- Inner half of a toy robot's left boot, which rolls on two wheels and hinges at the knee.
- Datum: the joint with the outer half is Z = 0, this half at negative Z. X is rearward, Y the height above the floor.
- Steel pins, 2 × 24 mm, centred on Z = 0: wheels at (-24, 6.5) and (21.2, 6), pawl at (-13.5, 13.5). Wheels and pawl are 12 mm long over their hubs.
- Knee (-9, 62): the thigh's tongue is 10 mm thick. The outer half's 4.4 mm pivot ends at Z = -5.2, with a 1.8 mm pilot hole.
- Link (1, 55.5): 6 mm thick, on the outer half's 3.3 mm post, which ends at Z = -5.
- Outer half's screw bosses, 4.4 mm, which end at Z = -1: (-31, 15.3) and (10.5, 40).
- Trim discs with 7 mm spigots at the knee and at (1, 25.5).
- Instep band, glued to the outer half: its upright 2.4 mm peg lies on the joint at X = -27.4, with its tip at Y = 23.
- Loads: 2.5 N weight; 23 N at the knee when the leg is held at mid stroke.
- Two side slides at most. 100,000 a year.

Every pin and pivot runs across the joint, so this half can give each its second support and still draw straight off its core. It is ABS with 1.6 mm walls.

Bosses of 4.4 mm end 6.2 mm from the joint, which leaves wheels and pawl 0.2 mm at their ends. Their holes are 2.15 mm and hold the pins between the two halves without a press fit.

At the knee an ear carries a 7.4 mm tube that faces the tongue at 5.2 mm. A screw in it pulls on the end of the pivot, so the 23 N is shared by both halves. A hole of about 3.4 mm steadies the link post's free end.

Notches for wheels, tongue, link and the band's peg open at the joint, with sides that lean 4 degrees where cavity and core meet. One slide forms the grooves on the toe. The sole stands 1.5 mm off the floor and meets the walls in a 0.8 mm round inside. Two wells of 4.9 mm take the other screws. Holes of 7.06 mm seat the trim discs.

The model, in build123d:

```python
"""Left boot inner."""

import math
from bisect import bisect
from functools import cache
from itertools import accumulate
from build123d import *

def tan(degrees):
    return math.tan(math.radians(degrees))


def polar(r, degrees, about=(0, 0)):
    return (about[0] + r * math.cos(math.radians(degrees)), about[1] + r * math.sin(math.radians(degrees)))


def stack(*rows):
    """Level sections: height, from X, to X, top Z, bottom Z, fullness above and below (2 is an ellipse, 4 nearly square)."""
    return tuple((x0, y, x1, y, *rest) for y, x0, x1, *rest in rows)


WALL = 1.6
DRAFT, TAPER = 2, 0.8  # degrees on skins, and on bosses and ribs
SHUT_OFF = 4  # degrees on the sides of notches, where cavity and core shut on each other
RIB = 1.15
CLOSE = 0.1  # seats of screw bosses, unless more is given
RUN = 0.15  # steel pins in their holes, dry
PLAY = 0.2  # between mouldings that move
LEAD = 0.3  # chamfers on pegs, pins and bores
PILOT_D = 1.8
CLEAR_D = 2.5
BOSS_D, WELL_D, SPIGOT = 4.4, 4.9, 1
SEAT = SPIGOT + WALL  # from the parting to a screw's head
PEG_D = 2.4
CORE_D = 1.4
HIP = (-8, 91)
KNEE = (-9, 62)
ANKLE = (1, 25.5)
FLAT = ((0, 0), (1, 0))
BOOT = stack((1.5, -39.7, 29, 22.4, -20.2, 2.7, 2.7), (6, -40.7, 29.5, 23.2, -20.9, 2.7, 2.7), (11, -40.3, 28.6, 22.8, -20.4, 2.7, 2.7),
             (16, -38, 26.4, 21.7, -18.9, 2.6, 2.6), (21, -33.7, 24.2, 20.7, -16.9, 2.6, 2.6),
             (25, -28, 22.8, 20.2, -15.6, 2.5, 2.5), (28.5, -22.5, 21.7, 20, -15.1, 2.4, 2.5), (32, -18.2, 20.8, 19.7, -14.9, 2.4, 2.5),
             (37, -16.3, 19.4, 18.5, -14.7, 2.4, 2.5), (43, -17.5, 15.8, 15.2, -14.4, 2.4, 2.6),
             (49, -20.3, 10.5, 12.6, -14, 2.6, 2.7), (55, -23.3, 7.7, 11.8, -13.6, 2.9, 2.9), (58.6, -22.3, 7, 11, -12.8, 3, 3))
PIN_D = 2
LINK_OFFSET = (10, -6.5)
LINK_TOP, LINK_FOOT = ((p[0] + LINK_OFFSET[0], p[1] + LINK_OFFSET[1]) for p in (HIP, KNEE))
LINK_POST_D = 3.3
LINK_EYE_D = 5.8
LINK_HUB = 3
TONGUE_HALF = 5
KNEE_GAP = TONGUE_HALF + PLAY
KNEE_D = 15
KNEE_FACE = {1: 13, -1: -15}
KNEE_EAR_T = 3.9
ANKLE_D = 19
ANKLE_FACE = {1: 19.7, -1: -14.6}
DISC_SPIGOT_D, KNEE_TUBE_D = 7, 7.4
BOOT_SCREWS = ((-31, 15.3), (10.5, 40))
INSTEP = ((-23, 27.5), (-19.3, 34.2, 0.6), (-15, 34.6), (-15, 27.5))
INSTEP_STEP = ((-22, 27.9), (-18.8, 33.4), (-15.5, 33.7), (-15.5, 27.9))
TOE_GROOVES, TOE_GROOVE_W, TOE_GROOVE_DEPTH = {1: (4.4, 10.9), -1: (3.2, 8.4)}, 3.1, 0.65
BAND_PEG = (-27.4, 23)
WHEEL_D = 13
REAR_WHEEL_D = 12
REAR_TREAD = 3
WHEEL_HALF = 6
AXLE_L = 24
FRONT_AXLE, REAR_AXLE, PAWL_PIN, PAWL_STOP = (-24, WHEEL_D / 2), (21.2, REAR_WHEEL_D / 2), (-13.5, 13.5), (-17.5, 21)


def level(parting, y):
    """Z of a parting at Y."""
    (y0, z0), (y1, z1) = parting
    return z0 + (z1 - z0) * min(max((y - y0) / (y1 - y0), 0), 1)


def blend(rows):
    """The section at any distance along the rows, on faired curves that never overshoot them, and the whole distance."""
    steps = [max(math.dist(a[:2], b[:2]), math.dist(a[2:4], b[2:4]), abs(a[4] - b[4]), abs(a[5] - b[5])) for a, b in zip(rows, rows[1:])]
    rates = [[(v - u) / h for u, v in zip(a, b)] for a, b, h in zip(rows, rows[1:], steps)]
    slopes = [rates[0], *([2 * p * q / (p + q) if p * q > 0 else 0 for p, q in zip(a, b)] for a, b in zip(rates, rates[1:])), rates[-1]]
    run = [0, *accumulate(steps)]

    def through(s):
        k = min(max(bisect(run, s) - 1, 0), len(steps) - 1)
        h = steps[k]
        t = min(max((s - run[k]) / h, 0), 1)
        over = s - run[k] - t * h
        return [(1 + 2 * t) * (1 - t) ** 2 * a + t * (1 - t) ** 2 * h * p + t * t * (3 - 2 * t) * b + t * t * (t - 1) * h * q + over * (q if t else p)
                for a, b, p, q in zip(rows[k], rows[k + 1], slopes[k], slopes[k + 1])]

    @cache
    def row(s):
        reach = max(min(1.6, s / 2, (run[-1] - s) / 2), 0)
        return [sum(v) / 5 for v in zip(*(through(s + k * reach) for k in range(-2, 3)))]
    return row, run[-1]


@cache
def hull(rows, side, grow=0.0, parting=FLAT):
    """A smooth, drafted solid through rows (rim point X, Y, opposite rim point X, Y, top Z, bottom Z, fullness above, below), grown all round by grow.
    side 1 or -1: the half above or below the parting, running a little past it; 0: the whole."""
    row, length = blend(rows)
    middle = lambda r: Vector((r[0] + r[2]) / 2, (r[1] + r[3]) / 2)
    hand = math.copysign(1, Vector(rows[0][2] - rows[0][0], rows[0][3] - rows[0][1]).cross(middle(rows[1]) - middle(rows[0])).Z)
    onward = lambda r: Vector(r[1] - r[3], r[2] - r[0]).normalized() * hand

    def point(s, turn):
        r, c, rise = row(s), math.cos(turn), math.sin(turn)
        way = side or math.copysign(1, rise)
        top, n = (r[4], r[6]) if way > 0 else (r[5], r[7])
        full = (abs(c) ** n + abs(rise) ** n) ** (-1 / n)
        a, b = (Vector(x, y, level(parting, y)) for x, y in (r[:2], r[2:4]))
        foot = (a + b) / 2 + (a - b) / 2 * c * full
        high = (top - foot.Z) * rise * full * way * (side or 1)
        lean, t = tan(DRAFT) * high * way, min(max(s / length, 0), 1)
        return foot + Vector(0, 0, high) - (a - b).normalized() * lean * c * full + onward(r) * lean / 2 * ((1 - t) ** 4 - t ** 4)

    def normal(s, turn):
        return (point(s + 0.2, turn) - point(s - 0.2, turn)).cross(point(s, turn + 0.02) - point(s, turn - 0.02)).normalized() * hand * -(side or 1)

    turns = [math.pi * k / 14 for k in (range(-1, 16) if side else range(28))]
    count, lines = min(max(round(length / 3.2), 4), 32), []
    for turn in turns:
        ends = []
        for s, out in ((0, -1), (length, 1)):
            r = row(s)
            corner = normal(s, turn).dot(onward(r)) * out
            ends.append(s + out * grow * math.sqrt((1 - corner) / (1 + corner)))
        line = [point(s := ends[0] + (ends[1] - ends[0]) * k / count, turn) + normal(s, turn) * grow for k in range(count + 1)]
        for k, r, out in ((0, rows[0], -1), (-1, rows[-1], 1)):
            face = (onward(r) * out + Vector(0, 0, side * tan(DRAFT) / 2)).normalized()
            line[k] -= face * ((line[k] - middle(r) - Vector(0, 0, level(parting, middle(r).Y))).dot(face) - grow)
        lines.append(line)
    wires = []
    for ring in zip(*lines):
        arch = Edge.make_spline(list(ring), periodic=not side, parameters=list(range(len(ring) + (not side))))
        wires.append(Wire([arch, Edge.make_line(ring[-1], ring[0])] if side else [arch]))
    return Solid.make_loft(wires)


def beyond(parting, side, past=0.0):
    """All that lies across the parting from the half on that side."""
    (y0, z0), (y1, z1) = parting
    path = [(-300, z0), *(((y0, z0), (y1, z1)) if z0 != z1 else ()), (300, z1)]
    rim = Wire.make_polygon([(-300, y, z + side * past) for y, z in path] + [(-300, 300, -side * 99), (-300, -300, -side * 99)])
    return Solid.extrude(Face(rim), (600, 0, 0))


def segments(points):
    """Start, middle and end of each line and arc through corners (X, Y), or (X, Y, radius) where they are rounded."""
    area = sum(a[0] * b[1] - a[1] * b[0] for a, b in zip(points, (*points[1:], points[0])))
    corners = [(Vector(p[:2]), p[2] if len(p) > 2 else 0) for p in (points if area > 0 else points[::-1])]
    arcs, out = [], []
    for (a, _), (b, r), (c, _) in zip(corners[-1:] + corners, corners, corners[1:] + corners[:1]):
        u, v = (a - b).normalized(), (c - b).normalized()
        half = math.acos(max(u.dot(v), -1)) / 2
        arcs.append((b + u * r / math.tan(half), b + (u + v).normalized() * (r / math.sin(half) - r) if r else b, b + v * r / math.tan(half)))
    for arc, onward in zip(arcs, arcs[1:] + arcs[:1]):
        out += [arc, (arc[2], (arc[2] + onward[0]) / 2, onward[0])]
    return [s for s in out if (s[0] - s[2]).length > 1e-6]


def outline(points):
    """A flat face through such corners."""
    face = Face(Wire([Edge.make_line(a, c) if (a + c - b * 2).length < 1e-9 else Edge.make_three_point_arc(a, b, c) for a, b, c in segments(points)]))
    return face if face.normal_at().Z > 0 else -face


def oblong(x, y, w, h, r=0.0):
    """The corners of a rectangle about its middle."""
    return [(x + i * w / 2, y + j * h / 2, *((r,) if r else ())) for i, j in ((-1, -1), (1, -1), (1, 1), (-1, 1))]


def prism(points, z0, z1, draft=1.0):
    """An outline at z0, extruded to z1; it narrows on the way, or widens if the draft is negative."""
    way = math.copysign(1, z1 - z0)
    solid = Solid.extrude(outline(points).translate((0, 0, z0)), (0, 0, z1 - z0))
    walls = [f for f in solid.faces() if abs(f.normal_at().Z) < 0.5]
    return solid.draft(walls, Plane((0, 0, z0), z_dir=(0, 0, way)), draft) if draft else solid


def rounded(solid, way, radius):
    """A solid with the edges of its farthest face along that way rounded."""
    return solid.fillet(radius, max(solid.faces(), key=lambda f: f.center().dot(Vector(way))).edges()) if radius > 0 else solid


def footing(at, z0, z1):
    return Plane((*at[:2], z0), x_dir=(1, 0, 0), z_dir=(0, 0, math.copysign(1, z1 - z0)))


def post(at, d, z0, z1, draft=0.0):
    """A round of diameter d at z0 that widens by its draft toward z1."""
    foot, high = footing(at, z0, z1), abs(z1 - z0)
    return Solid.make_cone(d / 2, d / 2 + high * tan(draft), high, foot) if draft else Solid.make_cylinder(d / 2, high, foot)


def half_section(profile):
    """A face to revolve about Z, through corners (radius, height) or (radius, height, fillet)."""
    return Plane.XZ * outline(profile)


def turned(profile, at=Plane.XY):
    return at * Solid.revolve(half_section(profile), 360, Axis.Z)


def stud(at, d, tip, root):
    """A drafted pivot with a lead-in, d across at its tip."""
    r, high = d / 2, abs(root - tip)
    return turned(((0, 0), (r - LEAD, 0), (r + LEAD * tan(TAPER), LEAD), (r + high * tan(TAPER), high), (0, high)), footing(at, tip, root))


def bore(at, d, mouth, end, draft=0.65):
    """A hole with a lead-in, d across at 3 mm from its mouth."""
    r, deep = lambda z: d / 2 - (z - 3) * tan(draft), abs(end - mouth)
    return turned(((0, -0.05), (r(LEAD) + LEAD + 0.05, -0.05), (r(LEAD), LEAD), (r(deep), deep), (0, deep)), footing(at, mouth, end))


def well(at, side, grow=0.0, floor=SEAT, d=WELL_D):
    """The hollow in which a screw's head sinks; shrunk skins wrap it in a wall."""
    return post(at, d - 1.7 * grow, side * (floor + grow * floor / WALL), side * 40, TAPER)


def well_holes(at, play=CLOSE):
    """The shank's hole in a well's floor, and the seat for the other half's boss; seats that lie far apart need more play."""
    return [post(at, CLEAR_D, 1, -4), post(at, BOSS_D + play, -SPIGOT, 1, TAPER)]


def boss(at):
    """A screw boss of an upper half; its spigot passes the parting."""
    return post(at, BOSS_D, -SPIGOT, 40, TAPER)


def wall_level(room, at, side=1):
    """Z of the wall on which a boss stands; the boss is cored so far."""
    reach = lambda spot: max(side * p.Z for p, _ in room.find_intersection_points(Axis((*spot, 0), (0, 0, 1))))
    return side * min(reach(polar(CORE_D / 2, turn, at)) for turn in range(45, 360, 90))


def pilot(at, room):
    return bore(at, PILOT_D, -SPIGOT, wall_level(room, at))


def shell(skin, room, side, parting=FLAT, ribs=()):
    """A half shell: the skin less its room and all across the parting, with ribs and bosses left standing."""
    void = room.fuse(beyond(parting, side))
    return skin.cut(void.cut(*ribs) if ribs else void)


def notch(plan, side, deep):
    """A notch from the parting, with leaning sides; the plan is that of its far end."""
    return prism(plan, side * deep, -side, -SHUT_OFF)


@cache
def boot_form(side, grow=0.0):
    face = ANKLE_FACE[side]
    with BuildPart() as form:
        add(rounded(hull(BOOT, side, grow), (0, -1, 0), -grow - WALL / 2))  # the sole meets the wall in a round inside
        add(post(ANKLE, ANKLE_D - 0.8 + 2 * grow, face + side * (grow + 1), face - side * 9, 1))
        add(post(ANKLE, ANKLE_D + 0.4 - 2 * grow, face + side * grow, side * 30, 2), mode=Mode.SUBTRACT)
        if side < 0:
            add([well(at, side, grow) for at in BOOT_SCREWS], mode=Mode.SUBTRACT)
    return form.part


def boot_openings(side, more=0.0):
    """Notches at the parting: tongue and link, both wheels, the band's peg."""
    wheels = ((FRONT_AXLE[0], WHEEL_D - 0.5, WHEEL_HALF + 0.4), (REAR_AXLE[0], REAR_WHEEL_D - 0.6, REAR_TREAD + 0.6))
    return [notch(oblong(-7.9, 58, 24.7 + 2 * more, 3.1 + more), side, KNEE_GAP + 0.2 + more),
            *(notch(oblong(x, 2.5, long + 2 * more, 3 + more), side, half + more) for x, long, half in wheels),
            notch(oblong(BAND_PEG[0], 25, PEG_D + 0.1 + 2 * more, 8 + more), side, PEG_D / 2 + 0.1 + more)]


def knee_recess(side, more=0.0):
    """Clears the way to the inner face of the knee's ear."""
    return post(KNEE, KNEE_D - 0.35 + 2 * more, KNEE_FACE[side] - side * (KNEE_EAR_T - 5 * more), -side, SHUT_OFF)


def point(place, *at):
    return [round(v, 4) for v in (place * Pos(*at)).position]


side = -1

face, hub = KNEE_FACE[side], side * (WHEEL_HALF + PLAY)
ear = face - side * KNEE_EAR_T
pins = (FRONT_AXLE, REAR_AXLE, PAWL_PIN)
link_boss = post(LINK_FOOT, LINK_EYE_D - 0.2, side * (LINK_HUB + PLAY), side * 30, TAPER)
room = boot_form(side, -WALL)
with BuildPart() as skin:
    add(boot_form(side))
    add([prism(INSTEP, -side, side * 5.2, 4), prism(INSTEP_STEP, -side, side * 6.8, DRAFT)])
    grooves = [Plane.YZ * prism(oblong(15, side * z, 8, TOE_GROOVE_W, 0.5), -45, -25, 0) for z in TOE_GROOVES[side]]
    add(Compound(grooves) - hull(BOOT, side, -TOE_GROOVE_DEPTH), mode=Mode.SUBTRACT)
ribs = [*(post(at, BOSS_D, hub, side * 30, TAPER) for at in pins),
        *(prism(oblong(x, 3.5, RIB, 3), hub + side * 0.5, side * 30, -TAPER) for x, _ in pins[:2]),
        post(PAWL_STOP, 2.4, side * 2, side * 30, TAPER), link_boss, *([boss(at) for at in BOOT_SCREWS] if side > 0 else [])]
with BuildPart() as half:
    add(shell(skin.part, room, side, FLAT, ribs))
    add([*boot_openings(side)[1:], knee_recess(side)], mode=Mode.SUBTRACT)
    add(boot_openings(side)[0] - link_boss, mode=Mode.SUBTRACT)
    add([post(KNEE, KNEE_D - 0.6, face, ear, 1), post(KNEE, KNEE_TUBE_D, side * KNEE_GAP, ear + side * 0.5, TAPER)])
    holes = [*(bore(at, PIN_D + RUN, hub, side * (AXLE_L / 2 + 0.3)) for at in pins), post(ANKLE, DISC_SPIGOT_D + 0.06, side * 10, side * 25),
             post(KNEE, DISC_SPIGOT_D + 0.06, face - side * 1.2, side * 20),
             *(post(at, CORE_D, wall_level(room, at, side), hub, 0.5) for at in pins if abs(wall_level(room, at, side)) > AXLE_L / 2 + 1)]
    if side > 0:  # the knee's screw boss is the pivot
        add([stud(KNEE, BOSS_D, -KNEE_GAP, KNEE_GAP + 1), stud(LINK_FOOT, LINK_POST_D, -LINK_HUB - 2, LINK_HUB + 1)])
        holes += [*(pilot(at, room) for at in BOOT_SCREWS), bore(KNEE, PILOT_D, -KNEE_GAP, KNEE_GAP), post(KNEE, 4.4, KNEE_GAP + WALL, 20, 1),
                  post(LINK_FOOT, CORE_D - 0.2, wall_level(room, LINK_FOOT), -LINK_HUB - 3, 0.5)]
    else:
        holes += [*(hole for at in BOOT_SCREWS for hole in well_holes(at, PLAY)), post(KNEE, WELL_D, -KNEE_GAP - WALL, -30, TAPER),
                  post(KNEE, CLEAR_D, 0, -9), bore(LINK_FOOT, LINK_POST_D + 0.04, -LINK_HUB - PLAY, wall_level(room, LINK_FOOT, side), TAPER)]
    add(holes, mode=Mode.SUBTRACT)

result = half.part
```
